Please design the insulation between the first half of the primary and the secondary of a small 100 kHz transformer. It must pass a 500 V test and also hold down the primary's sleeved leads, which lie flush in the layer below.

Measure from the axis of the coil former's tube. The finished layer below is 11.5 mm wide, reaches 5.75 mm above the axis and 6.35 mm below it, and has corners of 1.8 mm radius. The former's cheeks are 15.6 mm apart. The core's outer legs stand 9 mm to each side of the axis, and the layers still to come need 2.5 mm of that. The whole coil is varnished afterwards. We build 1,000 transformers a year, with one of these in each.

Beside the coil there is 9 - 5.75 - 2.5 = 0.75 mm for this layer and all winding slack, so the insulation has to be thin. I wind on three turns of polyester tape, 0.15 mm in all. That leaves 0.6 mm to the core. With three turns, a pinhole or nick in one still leaves two sound ones.

The tape is 15.6 mm wide and fills the space from cheek to cheek. A narrower tape would leave a gap at its edge and shorten the surface path from one winding to the other.

It follows the layer below at an even thickness, so its outside is 11.8 mm wide and 12.4 mm high with 1.95 mm corners. It is wound tight, which presses the lead sleeves into place until the varnish fixes them.

The model, in CadQuery:

```python
"""Inner tape."""

import cadquery as cq

tube = 9.7
tube_r = 0.9
bobbin_len = 17.6
bobbin_t = 1
cheek_gap = bobbin_len - 2 * bobbin_t
builds = (0.9, 0.15, 1.3, 0.15, 0.9, 0.15)  # half the primary, tape, secondary, tape, half the primary, tape
pin_builds = (1.5, 0.15) * 3  # on the pin side, outside the core, the coil swells over its leads; drawn so from cheek to cheek
n = 1
length = cheek_gap


def wound(count):
    """The tube with its first count layers, as a solid block."""
    build, pin_build = sum(builds[:count]), sum(pin_builds[:count])
    return (
        cq.Workplane("XY")
        .box(length, tube + 2 * build, tube + build + pin_build)
        .edges("|X")
        .fillet(tube_r + build)
        .translate((0, 0, (build - pin_build) / 2))
    )


layer = wound(n + 1).cut(wound(n))

result = layer
```
